When a draw-out breaker leaves its cradle in a ship's switchboard, six stabs stay live at 660 V, and a shutter, 1,000 a year, must fall 55 mm by its own weight to cover them. Measured from the lower middle stab's centre, the stabs lie at heights 0 and 110 mm and at 0 and ±105 mm across, in spouts 52 mm high that reach ±146 mm, with nothing live between the rows; contact clusters 48 mm wide and 51 mm high pass the raised shutter, four 8 mm posts with 2.5 mm between shoulder and clip guide it at ±162 mm, at heights −12 and 155 mm, and two lever noses, at ±168 to 171 mm, lift it until their tops reach 122 mm. There is room for ±177 mm across, down to −80 mm when shut and up to 250 mm when raised.

Falling by half the 110 mm between the rows lets one plate serve both: windows stand before the stabs when it is up, solid strips when it is down. The windows are 58 × 54 mm, which clears the clusters and leaves a 56 mm strip between the rows. That covers a 52 mm spout with 2 mm to spare above and below.

GPO-3 laminate insulates, and a 2 mm sheet fits the posts' journals with little play. It is routed, as everything in it is an outline. At about 0.24 kg (129 cm³ × 1.85 g/cm³) it is still heavy enough to drop without a spring.

The lower windows are open at the bottom edge, because a bar beneath them would come below the −80 mm limit when shut. Four slots 8.4 mm wide run on the posts, and their upper ends stop the fall. The levers reach through two slots of 12 × 70 mm and lift at the top edge.

The model, in CadQuery:

```python
"""Shutter, drawn raised. Falls by half the stabs' pitch.

The lower middle stab's centre lies at x = 0, z = 240.
"""

import cadquery as cq

SIDES = (-1, 1)
POLE_PITCH = 105
POLES = (-POLE_PITCH, 0, POLE_PITCH)
UPPER_Z = 350
LOWER_Z = 240
BARS = [(x, z) for x in POLES for z in (LOWER_Z, UPPER_Z)]
MAIN_RISE = UPPER_Z - LOWER_Z
BASE_BOLT_X = 162
POST_Z = (228, 395)
SHUTTER_Y = 363.5
SHUTTER_T = 2
SHUTTER_TRAVEL = MAIN_RISE / 2
SHUTTER_LEVER_X = 168
SHUTTER_NOSE = (365, 357)
SPOUT_H = 52


def windows(w, h, centres, r):
    return (
        cq.Workplane("XZ", origin=(0, SHUTTER_Y, 0))
        .pushPoints(centres)
        .rect(w, h)
        .extrude(-SHUTTER_T)
        .edges("|Y")
        .fillet(r)
    )


bottom = POST_Z[0] - 11
top = POST_Z[1] + SHUTTER_TRAVEL + 12
plate = windows(352, top - bottom, [(0, (bottom + top) / 2)], 4)

spout_windows = windows(58, SPOUT_H + 2, BARS, 3)
lever_windows = windows(12, 70, [(s * (SHUTTER_LEVER_X - 2), SHUTTER_NOSE[1] - 30) for s in SIDES], 1.25)

slot_travel = SHUTTER_TRAVEL - 0.2
post_slots = (
    cq.Workplane("XZ", origin=(0, SHUTTER_Y, 0))
    .pushPoints([(s * BASE_BOLT_X, z + slot_travel / 2) for s in SIDES for z in POST_Z])
    .slot2D(slot_travel + 2 * 4.2, 2 * 4.2, 90)
    .extrude(-SHUTTER_T)
)

result = plate.cut(spout_windows).cut(lever_windows).cut(post_slots)
```
